Covers the top of a lift tower on a laboratory instrument. Origin: the lift screw's axis, at the tower's top; y points to the rear.

- Tower: 86 wide, from y = -23 to 51. A plate 9.5 thick lies on it, 86 wide from y = -21 to 25.7, and 61 wide from there forward to the front cover.
- Front cover: 79 wide, outer face at y = -57, top at z = 9. Behind it the plate has M3 threads at x = ±25, z = 4.75.
- Lift arms: in front of y = -23.8, at x = ±40.5 to ±45.3, they rise to z = -3.
- Cable chain: 61 wide, from y = 26 to 49, passes straight up.
- A switch at (-20, -10) reaches up to z = 20, and its lead bends to the rear above it.
- A splash shield's sides leave 98 mm between them.
- Splashes must run off; hands will press on it.
- 300 a year.

Splashes decide the form: one shell, open below and at the chain, whose roof falls to the front from y = 27. Behind that two strips are left beside the chain, each 14 mm wide. Drops would stand on them if they lay level, so they fall 5 mm to the outside, as steeply as the roof in front. The cap is moulded in ABS, with walls of 2.4 mm and 0.6° of draft.

It is 91.6 mm wide over the tower, which leaves about 3 mm to the shield on each side. In front it narrows to 85 mm to follow the front cover. The skirt reaches 7 mm below the tower's top, but the nose ends at z = -2, so the rising lift arms stop 1 mm under it.

The roof climbs from z = 15 at the front to 46, which gives the switch and its lead their height. An open notch at the rear, 65 mm wide at its foot, clears the chain by 1 to 2 mm a side. In front of the chain the gap is 4 to 5 mm, and splashes that fall through it would run over the plate, under the cap. So a wall 62 mm wide hangs along the notch's front edge, from the roof down to 0.5 mm above the plate. The splashes land behind it, on the plate's last 4 mm, and run off over the rear edge; a little can still creep under the wall or round its ends. Both its faces have draft, which makes it 1.7 mm thick at the foot and 2.6 mm at the roof. The switch's lead goes round its end, where 12 mm are left to the shell.

Four ribs inside stand on the plate and take the push of a hand. Two screws through the front wall also pass through the front cover; their holes are drilled in a jig, so the mould needs no slide for them.

CAD program (CadQuery, mm):

```python
"""Tower cap. x and y count from the lift screw's axis, but z from the bench: the tower's top lies at z = 487."""

import math
import cadquery as cq

SIDES = (1, -1)
CLEAR = {1.6: 1.8, 2: 2.4, 3: 3.4, 4: 4.5, 5: 5.5, 6: 6.6}  # ISO 273 clearance holes

PLATE_T = 9.5
TOWER_X = 43
TOWER_TOP = 487
COVER_FRONT = -57
COVER_SCREW_X = 25
TOP_SCREW_Z = TOWER_TOP + PLATE_T / 2
CHAIN_W = 61
CAP_X, CAP_NOSE_X, CAP_WALL, CAP_LOW, CAP_NOSE_LOW, CAP_KNEE, CAP_TOP = 45.8, 42.5, 2.4, 480, 485, 502, 533
CAP_FRONT, CAP_STEP, CAP_RIDGE, CAP_NOTCH, CAP_REAR, CAP_DRAFT = COVER_FRONT - CAP_WALL, -23.2, 27, 22, 56, math.tan(math.radians(0.6))


def outline(points, plane="XY", z=0):
    """A polygon; a point's third number is that corner's radius."""
    spots = [cq.Vector(*p[:2]) for p in points]
    path = cq.Workplane(plane, origin=(0, 0, z))
    for i, (here, p) in enumerate(zip(spots, points)):
        radius = p[2] if len(p) > 2 else 0
        a = (spots[i - 1] - here).normalized()
        b = (spots[(i + 1) % len(spots)] - here).normalized()
        half = a.getAngle(b) / 2
        reach = radius / math.tan(half)
        start = here + a * reach
        path = path.lineTo(start.x, start.y) if i else path.moveTo(start.x, start.y)
        if radius:
            crown = here + (a + b).normalized() * (radius / math.sin(half) - radius)
            end = here + b * reach
            path = path.threePointArc((crown.x, crown.y), (end.x, end.y))
    return path.close()


def flared(x0, x1, y0, y1, z, height=40):
    """A block that widens upward by the cap's draft."""
    length, width, growth = x1 - x0, y1 - y0, 2 * height * CAP_DRAFT
    return (
        cq.Workplane("XY", origin=((x0 + x1) / 2, (y0 + y1) / 2, z))
        .rect(length, width)
        .workplane(offset=height)
        .rect(length + growth, width + growth)
        .loft(ruled=True)
    )


def cap_body(inset, below):
    """Its walls have their nominal sizes at the height of its screws."""
    fall = (CAP_TOP - CAP_KNEE) / (CAP_RIDGE - CAP_FRONT)
    slope, low, top = math.hypot(1, fall), CAP_LOW - below, CAP_TOP - inset

    def drawn_in(z):
        return inset + CAP_DRAFT * (z - TOP_SCREW_Z)

    def plan(z):
        k = drawn_in(z)
        half = [
            (CAP_NOSE_X - k, CAP_FRONT + k, 5 - inset),
            (CAP_NOSE_X - k, CAP_STEP + k - CAP_WALL),
            (CAP_X - k, CAP_STEP + k - CAP_WALL, 0.6),
            (CAP_X - k, CAP_REAR - k, 3 - inset),
        ]
        return outline(half + [(-p[0], *p[1:]) for p in half[::-1]], z=z).val()

    side = [
        (CAP_FRONT + inset - 0.2, low),
        (CAP_REAR - inset + 0.2, low),
        (CAP_REAR - drawn_in(top) + 0.2, top, 3 - inset),
        (CAP_RIDGE + inset * (slope - 1) / fall, top, 12 - inset),
        (CAP_FRONT + inset - 0.1, CAP_KNEE + inset * (fall - slope), 4 - inset),
    ]
    crest = CAP_TOP + fall * CHAIN_W / 2 - inset * slope  # the notch takes the gable's middle
    eaves = crest - fall * (CAP_X + 1)
    gable = [(-CAP_X - 1, low - 1), (CAP_X + 1, low - 1), (CAP_X + 1, eaves), (0, crest), (-CAP_X - 1, eaves)]
    return (
        cq.Workplane(obj=cq.Solid.makeLoft([plan(low), plan(top + 1)], True))
        .intersect(outline(side, "YZ").extrude(CAP_X + 1, both=True))
        .intersect(outline(gable, "XZ").extrude(1 - CAP_FRONT, both=True))  # the strips beside the chain fall to the outside
    )


hollow = cap_body(CAP_WALL, 1)
for side in SIDES:  # ribs that stand on the top plate
    for y in (-15, 14):
        x0, x1 = sorted((side * (TOWER_X - 4), side * CAP_X))
        hollow = hollow.cut(flared(x0, x1, y - 0.7, y + 0.7, TOWER_TOP + PLATE_T))
# wall in front of the chain, 0.5 above the top plate; the notch trims its back
hollow = hollow.cut(flared(-CHAIN_W / 2 - 0.5, CHAIN_W / 2 + 0.5, CAP_NOTCH - CAP_WALL, CAP_NOTCH, TOWER_TOP + PLATE_T + 0.5))

under_the_nose = outline(
    [(CAP_FRONT - 1, CAP_LOW), (CAP_STEP + 0.9, CAP_LOW), (CAP_STEP + 0.6, CAP_NOSE_LOW), (CAP_FRONT - 1, CAP_NOSE_LOW)], "YZ"
).extrude(CAP_X + 1, both=True)
notch = (
    cq.Workplane("XY", origin=(0, (CAP_NOTCH - 1 + CAP_REAR + 3) / 2, CAP_LOW))
    .rect(CHAIN_W + 4, CAP_REAR - CAP_NOTCH + 4)
    .extrude(CAP_TOP - CAP_LOW + 1, taper=1)
)
cap_holes = (
    cq.Workplane("XZ", origin=(0, CAP_FRONT - 1, TOP_SCREW_Z))
    .pushPoints([(side * COVER_SCREW_X, 0) for side in SIDES])
    .circle(CLEAR[3] / 2)
    .extrude(-(CAP_WALL + 1.2))
)

result = cap_body(0, 0).cut(hollow).cut(under_the_nose).cut(notch).cut(cap_holes)
```
